We need the part that turns a lead screw's rotation into carriage travel. Datum: the screw's axis at the carriage's middle, x along the screw, y to the rear, z up.

- Screw: M10 x 1.5, stainless, greased; 70 N working, 140 N at a stop.
- Four posts, 8 mm wide with M4 studs 7.5 long, come from below at x = ±15, y = ±19. Their shims end at z = −7.5.
- Dead stops: a 3 x 20 mm dowel at each end, at y = 10, z = −4.5, its tip at x = ±34.5.
- A camera's angle clip hooks over an edge at y = −25, z = 7.5, with an M4 screw at the screw's height.
- A gearmotor hangs 13 mm above the axis.

Keep it light; it rides on every scan. Two a year.

Brass C360 runs well on a greased stainless screw and machines easily, so the thread is tapped straight into the block and no separate nut is needed. The block is 40 mm long, which gives some 26 turns. At about 22 mm² a turn, 140 N makes only 0.25 MPa.

It measures 50 x 15 mm across, with the screw at mid-height. That puts its faces on the posts' shims and under the camera's clip.

Each dowel stands 5.5 mm deep on a flat floor, so a stall presses it on solid brass. The other 14.5 mm bring its tip to 34.5 mm.

A solid block would weigh 255 g. Two pockets from below, 13 mm deep, take out about 60 g. They leave 2.5 mm of wall beside the thread and 2 mm on top. The camera's M4 thread opens into the front pocket.

The part in build123d (millimetres):

```python
"""Nut block. Zero is in the middle of its underside, 7.5 mm below the screw's axis."""

from build123d import *

FINE = {6: 0.5}
PITCH = {2: 0.4, 3: 0.5, 4: 0.7, 5: 0.8, 8: 1.25, 10: 1.5, **FINE}
RUN_OUT = 3  # pitches drilled past a blind thread
DOWEL_SLIP = 3.05
BRIDGE_L = 215
END_T = 6
SPAN = BRIDGE_L - 2 * END_T
SCREW_D = 10
POST_X, POST_Y = 15, 19
POST_SPOTS = [(s * POST_X, t * POST_Y) for t in (-1, 1) for s in (-1, 1)]
SCAN_HALF = 67
NUT_L, NUT_W, NUT_T = 40, 50, 15
NUT_POCKET_Y, NUT_POCKET_L, NUT_POCKET_W, NUT_POCKET_DEEP = 11.5, 30, 8, 13  # lightening
REAR_POCKET_L, REAR_POCKET_W, REAR_POCKET_R = 22, 15.5, 3.5  # lightening
SCAN_STOP_Y, SCAN_STOP_UP, SCAN_STOP_L = 10, 3, 20  # in each end of the nut block a dowel, chosen within 0.1 of its length, stands on a flat floor and meets the end plate
SCAN_STOP_IN = SCAN_STOP_L - (SPAN / 2 - SCAN_HALF - NUT_L / 2)
NUT_THREAD = 9
UP = (Align.CENTER, Align.CENTER, Align.MIN)
DOWN = (Align.CENTER, Align.CENTER, Align.MAX)


def at(origin, z_dir=(0, 0, 1), x_dir=None):
    return Location(Plane(origin, x_dir=x_dir, z_dir=z_dir))


def spots(points, z, up=1):
    """Hole mouths on the face at height z that looks up (1) or down (-1)."""
    return Locations(*[at((x, y, z), (0, 0, up)) for x, y in points])


def bore(d, depth, lead_in=0.0):
    Cylinder(d / 2, depth, align=DOWN, mode=Mode.SUBTRACT)
    if lead_in:
        Cone(d / 2, d / 2 + lead_in, lead_in, align=DOWN, mode=Mode.SUBTRACT)


def tapped(size, depth):
    bore(size, depth)
    bore(size - PITCH[size], depth + RUN_OUT * PITCH[size])


with BuildPart() as part:
    Box(NUT_L, NUT_W, NUT_T, align=UP)
    with Locations(at((NUT_L / 2, 0, NUT_T / 2), (1, 0, 0))):
        bore(SCREW_D, NUT_L)
    with BuildSketch():
        with Locations((0, -NUT_POCKET_Y)):
            SlotOverall(NUT_POCKET_L, NUT_POCKET_W)
        with Locations((0, NUT_POCKET_Y + (REAR_POCKET_W - NUT_POCKET_W) / 2)):
            RectangleRounded(REAR_POCKET_L, REAR_POCKET_W, REAR_POCKET_R)
    extrude(amount=NUT_POCKET_DEEP, mode=Mode.SUBTRACT)
    with Locations(*[at((s * NUT_L / 2, SCAN_STOP_Y, SCAN_STOP_UP), (s, 0, 0)) for s in (-1, 1)]):
        bore(DOWEL_SLIP, SCAN_STOP_IN)
    with spots(POST_SPOTS, 0, -1):
        tapped(4, NUT_THREAD)
    with Locations(at((0, -NUT_W / 2, NUT_T / 2), (0, -1, 0))):
        bore(4, NUT_W / 2 - NUT_POCKET_Y)

result = part.part
```
